A servo's case is open underneath, where its circuit board lies. This part closes it and takes heat from the board. Datum: the servo's lowest plane, z up, origin at the case's centre.

- Case: 40.5 × 20.5 mm, R2, its rim ending at z = 2. Inside the rim is an opening 39.5 × 19.5 mm, R1.5, with a ledge at z = 3.
- A 0.5 mm O-ring seals the joint, and the lead's grommet sits on the cover at the +x end.
- M2 threads at (±17.9, ±7.9), 5.2 mm deep from the ledge. Screws are 6 mm long with heads 3.5 × 1.3 mm, which may not stand below z = 0. Their holes lie inside the O-ring, so they go in with thread locker, which also seals under the heads.
- Board: underside at z = 2.2, with rounded ends of 8.2 mm radius centred at x = -9.6 and x = 10. Solder pins reach down to z = 1.7.
- A soft thermal pad, 4 × 12 × 1.5 mm at x = 1, must be pressed to about 1.3 mm; it pushes back with 6 N.
- Dust and splashes. 5,000 a year.

Heat has to leave through this cover and the joint has to seal, so it is 6061-T6, milled from bar in two set-ups.

The pad fixes the floor. With the board's underside at 2.2 mm, an inner face at 0.9 mm leaves the 1.3 mm the pad needs. The solder pins then clear the metal by 0.8 mm. The floor is thin, but it carries only the pad's 6 N. The hollow has round ends of 8.5 mm radius, which follow the board and leave the four corners solid for the screws.

Screw seats at 1.3 mm put the heads level with the underside and leave 4.3 mm of each screw beyond the ledge. The spigot seats on that ledge, and the flange stops 0.05 mm short of the rim, so only one pair of faces decides the height. A 0.3 mm pilot centres the cover; above it the spigot steps in to leave 0.38 mm for the ring.

The part in build123d (millimetres):

```python
"""Bottom cover."""

from build123d import *

LENGTH = 40.5
WIDTH = 20.5
CORNER_R = 2
BOTTOM_SEAM = 2
SEAM_GAP = 0.05
BOTTOM_CHAMFER = 0.3
SCREW_X, SCREW_Y, SIDE_X, SIDE_Y = 17.9, 7.9, 2.9, 8.1
CORNER_SCREWS = [(sx * SCREW_X, sy * SCREW_Y) for sx, sy in ((1, 1), (-1, 1), (-1, -1), (1, -1))]
SIDE_SCREWS = [(SIDE_X, SIDE_Y), (SIDE_X, -SIDE_Y)]
SEAT_X, SEAT_Y, SEAT_R, SIDE_SEAT_W = 16, 6, 2, 3.8
BOTTOM_SEAT_Z = 1.3
M16, M2, M3 = 1.6, 2, 3
CLEAR = {M16: 1.8, M2: 2.2, M3: 3.2}
RIM = 0.5
REBATE = 1
PILOT_PLAY = 0.03
PILOT_H = 0.3
GLAND = 0.38
BOTTOM_LEDGE = BOTTOM_SEAM + REBATE
OUTPUT_X = 10
LAST_CENTRES, FIRST_CENTRES = 11, 8.6
MIDDLE_X = OUTPUT_X - LAST_CENTRES
MOTOR_X = MIDDLE_X - FIRST_CENTRES  # centre of the hollow's round end at -x
WELL_R = 8.5
FLOOR_T = 0.9


def level(z):
    return Plane.XY.offset(z)


def body_outline(inset=0):
    with BuildSketch(mode=Mode.PRIVATE) as outline:
        RectangleRounded(LENGTH - 2 * inset, WIDTH - 2 * inset, CORNER_R - inset)
    return outline.sketch


def stadium(radius, left=MOTOR_X, right=OUTPUT_X):
    with BuildSketch(mode=Mode.PRIVATE) as outline:
        with Locations(((left + right) / 2, 0)):
            SlotCenterToCenter(right - left, 2 * radius)
    return outline.sketch


def seated_outline(side_seats):
    """What stands of a cover's face between its screw seats."""
    with BuildSketch(mode=Mode.PRIVATE) as outline:
        Rectangle(LENGTH, WIDTH)
        with GridLocations(2 * SEAT_X + WIDTH, 2 * SEAT_Y + WIDTH, 2, 2):
            RectangleRounded(WIDTH, WIDTH, SEAT_R, mode=Mode.SUBTRACT)
        if side_seats:
            with Locations([(x, 1.5 * y) for x, y in SIDE_SCREWS]):
                SlotCenterToCenter(SIDE_Y, SIDE_SEAT_W, rotation=90, mode=Mode.SUBTRACT)
    return outline.sketch


with BuildPart() as cover:
    with BuildSketch():
        add(seated_outline(side_seats=False))
    extrude(amount=BOTTOM_SEAT_Z)
    chamfer(cover.edges().group_by(Axis.Z)[0], BOTTOM_CHAMFER)
    # Flange, then the spigot's pilot and seal land
    for inset, top in ((0, BOTTOM_SEAM - SEAM_GAP), (RIM + PILOT_PLAY, BOTTOM_SEAM + PILOT_H), (RIM + GLAND, BOTTOM_LEDGE)):
        with BuildSketch(level(BOTTOM_SEAT_Z)):
            add(body_outline(inset))
        extrude(amount=top - BOTTOM_SEAT_Z)
    # Tray for the board, its solder joints and the pad
    with BuildSketch(level(FLOOR_T)):
        add(stadium(WELL_R))
    extrude(amount=BOTTOM_LEDGE, mode=Mode.SUBTRACT)
    with Locations(CORNER_SCREWS):
        Hole(CLEAR[M2] / 2)

result = cover.part
```
